Wanted: a sleeve that carries a worm shaft on two 30205 bearings, so the shaft can be built and preloaded on the bench and then pushed into a gearbox. 300 a year.

Datum is the gearbox's end face, depth counted inward. The bearings are 52 mm outside and 16.25 wide; the backs of their inner rings sit at 18 and 100 mm, facing away from each other. Shaft seals, also 52 mm outside, lie at -5 to 3 and at 101 to 108 mm, and keep grease in. The worm's thread starts at 135 mm.

The gearbox offers a counterbore of 106.6 mm, 7 deep, then a 64 mm bore that opens into the inside at 33 mm depth, and four M8 holes on an 84 mm circle. The bore is 1 mm off the worm's axis, square to the line from worm to wheel. We must be able to move the worm at least 0.1 mm toward or away from the wheel. It thrusts 1 kN either way. Outside is coolant, inside oil.

The sleeve is turned from C45 with its outside 1 mm eccentric to its bore. Rotating it 8° moves the worm 1 × sin 8° = 0.14 mm. Four curved slots in the flange allow that, counterbored for M8 heads with 3.5 mm left under them.

Inside, a 46 mm land between 34.25 and 83.75 mm gives each outer ring a shoulder. Thrust either way then ends on solid steel, and the preload is set on the shaft alone. Both 52 mm bores run out to the ends, so bearings and seals share one diameter.

The 12 mm flange sinks 7 mm into the counterbore. The spigot is 63.92 mm, with a groove for a 3 mm O-ring. There the eccentric wall is at its thinnest, 2.6 mm, which is one reason for steel rather than iron. Past 100 mm the outside drops to 60 mm.

Two M8 holes in the flange jack the cartridge out.

The model, in CadQuery:

```python
"""Worm cartridge."""

import math
import cadquery as cq

WORM_BEARING = (25, 52, 16.25, 15, 13, 6.3, 16)
WORM_SPAN = (18, 100)
WORM_GREASE_SEAL = (35, 52, 7)
WORM_NOSE = (60, WORM_SPAN[1] + 1 + WORM_GREASE_SEAL[2])
SLIP = 0.08
ECCENTRIC = 1  # turning the cartridge 8 degrees moves the worm 0.14 either way
WORM_FLANGE, WORM_FLANGE_Y, WORM_SPIGOT, WORM_SCREW_R, WORM_SCREWS = 106, (-5, 7), 64, 42, range(45, 360, 90)


def seal_groove(d, z):
    """Steps of the groove for a 3 mm O-ring that begins at z on a spigot of d."""
    return (d, z), (d - 4.8, z + 4)


WORM_CARTRIDGE = ([WORM_FLANGE_Y[0], (WORM_FLANGE, WORM_FLANGE_Y[1]), *seal_groove(WORM_SPIGOT - SLIP, 14), (WORM_SPIGOT - SLIP, WORM_SPAN[1]), WORM_NOSE],
                  [WORM_FLANGE_Y[0], (52, WORM_SPAN[0] + WORM_BEARING[2]), (46, WORM_SPAN[1] - WORM_BEARING[2]), (52, WORM_NOSE[1])])


def contour(steps, way=1):
    """(radius, z) along a stepped outside (way 1) or bore (way -1), its sharp corners chamfered."""
    points, z, steps = [], steps[0], steps[1:]
    for k, (d, end) in enumerate(steps):
        drops = [way * (d - steps[n][0]) / 2 if 0 <= n < len(steps) else 9 for n in (k - 1, k + 1)]
        first, last = [min(0.5, drop) if drop > 0.45 else 0 for drop in drops]
        points += [(d / 2 - way * first, z), (d / 2, z + first), (d / 2, end - last), (d / 2 - way * last, end)]
        z = end
    return [p for k, p in enumerate(points) if k == 0 or math.dist(p, points[k - 1]) > 1e-6]


def solid_of(points):
    profile = [(0, points[0][1]), *points, (0, points[-1][1])]
    return cq.Workplane("XZ").polyline(profile).close().revolve(360, (0, 0, 0), (0, 1, 0))


def polar(r, angle):
    a = math.radians(angle)
    return r * math.cos(a), r * math.sin(a)


def arc_slots(r, screws, ends, width, deep):
    """Round-ended slots along a bolt circle, cut from the flange's outer face toward +z."""
    slots = cq.Workplane("XY", origin=(0, ECCENTRIC, WORM_FLANGE_Y[0]))
    inner, outer = r - width / 2, r + width / 2
    for a in screws:
        start, end = a + ends[0], a + ends[1]
        middle = (start + end) / 2
        (sx, sy), (ex, ey) = polar(r, start), polar(r, end)
        (sdx, sdy), (edx, edy) = polar(width / 2, start - 90), polar(width / 2, end + 90)
        slots = (
            slots.moveTo(*polar(inner, start))
            .threePointArc(polar(inner, middle), polar(inner, end))
            .threePointArc((ex + edx, ey + edy), polar(outer, end))
            .threePointArc(polar(outer, middle), polar(outer, start))
            .threePointArc((sx + sdx, sy + sdy), polar(inner, start))
            .close()
        )
    return slots.extrude(deep)


WORM_SLOTS = (WORM_SCREW_R, WORM_SCREWS, (-8, 8))
WORM_JACKS = [(WORM_SCREW_R, 0), (-WORM_SCREW_R, 0)]

cartridge = solid_of(contour(WORM_CARTRIDGE[0])).translate((0, ECCENTRIC, 0))
cartridge = cartridge.cut(solid_of(contour(WORM_CARTRIDGE[1], -1)))
for width, deep in ((14.5, 8.5), (9, WORM_FLANGE_Y[1] - WORM_FLANGE_Y[0])):
    cartridge = cartridge.cut(arc_slots(*WORM_SLOTS, width, deep))
cartridge = cartridge.cut(
    cq.Workplane("XY", origin=(0, ECCENTRIC, WORM_FLANGE_Y[0]))
    .pushPoints(WORM_JACKS)
    .circle(8 / 2)
    .extrude(WORM_FLANGE_Y[1] - WORM_FLANGE_Y[0])
)

result = cartridge
```
